A prosthetic little finger needs a return spring at its knuckle that can be pushed in by hand and replaced. Measured along the joint axis from the middle of the finger's tongue, the palm grips the spring from −7.75 to −5.85 mm, the tongue holds it from 0.85 to 2.45 mm, and it may run free up to 8.55 mm, all within a 6.8 mm bore; the gripping slots will be cut to suit it. It is twisted 20° with the finger open and 100° with it shut, and should give at least 5 N mm open and no more than 35 N mm shut; ten are needed a year, and the workshop cannot print soft material.

Between its two grips only 6.7 mm is free to twist, through 100°. That rules out a stiff plastic and calls for an elastomer: TPU of 90 Shore A, bought as strip and cut to length.

The section is 6 × 2 mm, which turns inside the 6.8 mm bore. Its torsion constant is about 12.6 mm⁴; with a shear modulus near 9 MPa the torque is 9 × 12.6 × 1.75 / 6.7 = 30 N mm shut and 6 N mm open. The surface shears by 2 × 1.75 / 6.7 = 52%. A 2.5 mm strip would give about 54 N mm, over the limit.

The bar is 16 mm long, which leaves 0.3 mm in the seat's length. One end is cut at 30° so that its nose finds the slot in the tongue, which stands turned from the palm's slot as the bar goes in.

The model, in CadQuery:

```python
"""Short hinge bar, along y from its own middle, with the nose at +y. In place, that middle lies at +0.25 mm from the middle of the tongue."""

import math
import cadquery as cq

BAR_W = 6
SHORT_BAR = (2, 16)  # t, length
BAR_NOSE = 30  # the end that goes in first is cut at this angle

t, length = SHORT_BAR
end, half, nose = length / 2, t / 2, t * math.tan(math.radians(BAR_NOSE))

bar = (
    cq.Workplane("YZ")
    .polyline([(-end, -half), (end, -half), (end - nose, half), (-end, half)])
    .close()
    .extrude(BAR_W / 2, both=True)
)

result = bar
```
